- We need a screw terminal for one copper cable of 10 to 2 AWG, at 60 A and 600 V. Each unit has three for the phases and one for earth: 8,000 a year.
- Heights are from its seat. The cable comes in parallel to the seat, and the fitter tightens it from opposite the seat with a hex key.
- Phase seats are copper bars 2.5 mm thick. An M5 x 12 screw with a 1.2 mm washer comes through from behind. Two pips, 2.5 mm across and 0.9 mm high, stand 4.5 mm above the screw and 4.5 mm either side.
- The earth seat is a 1.5 mm steel wall with the same screw. There, two 7 mm rivet heads stand in a row to one side, their centres 12 mm apart and 6 mm to either side of the screw. The row's near edge is 7.2 mm from the screw's axis.
- The lug must not turn on either seat while the cable is tightened.
- The fixing screw must not reach the strands, and no strand may slip into a hole under the cable.
- Dusty air at 40 °C.

One block for all four places makes 8,000 a year, and it needs only saw cuts, drilling and tapping. I cut it from 14 mm square 6061-T6 bar, which conducts well and holds a thread, and tin it against corrosion on copper.

The 35 mm height is a stack. From the seat, an M5 thread 10.5 mm deep takes the 9.3 mm of screw that enters at the earth seat. Its drill point ends 13.3 mm up. Then come 2 mm of solid floor, so that screw and strands never meet, and the 8.5 mm cable bore. The last 11.2 mm is thread for an M8 set screw. This must have a 5.5 mm dog point, which reaches to 1 mm above the bore's floor. A full 8 mm end would jam in the bore 2.8 mm up, too high to grip a 10 AWG cable, which is only 2.6 to 3 mm thick. The set screw's drill stops 0.7 mm above the bore's floor and leaves it whole.

The bore leaves 2.75 mm of wall each side.

Two 3 mm holes in the seat, 1.5 mm deep, drop over the pips and stop the lug turning. On the earth seat its flat side, 7 mm from the screw's axis, meets the rivet heads after 0.2 mm.

The part in OpenSCAD (millimetres):

```openscad
// Lug. Box lug: M8 set screw from above, blind M5 fixing from below, and a whole floor under the wire.

$fn = 96;
eps = 0.01;

LUG_W = 14;
LUG_H = 35;
LUG_WIRE = 8.5;
LUG_WIRE_H = 19.5;
// thread, drill and their depths
LUG_SET = [8, 6.8, 15, 17];
LUG_FIX = [5, 4.2, 10.5, 12];
// two pips keep each load lug from turning
LUG_PIP = 4.5;
LUG_PIP_D = 2.5;

// A tapped blind hole with its mouth at the origin, going up.
module tapped_hole(size) {
    d = size[0];
    drill = size[1];
    tapped = size[2];
    drilled = size[3];
    rotate_extrude()
        polygon([
            [0, -eps], [d / 2, -eps], [d / 2, tapped],
            [drill / 2, tapped], [drill / 2, drilled], [0, drilled + 0.3 * drill]
        ]);
}

difference() {
    translate([-LUG_W / 2, -LUG_W / 2, 0])
        cube([LUG_W, LUG_W, LUG_H]);

    translate([0, 0, LUG_WIRE_H])
        rotate([90, 0, 0])
            cylinder(d = LUG_WIRE, h = LUG_W + 2 * eps, center = true);

    tapped_hole(LUG_FIX);
    translate([0, 0, LUG_H])
        mirror([0, 0, 1])
            tapped_hole(LUG_SET);

    for (x = [-LUG_PIP, LUG_PIP])
        translate([x, LUG_PIP, -eps])
            cylinder(r = LUG_PIP_D / 2 + 0.25, h = 1.5 + eps);
}
```
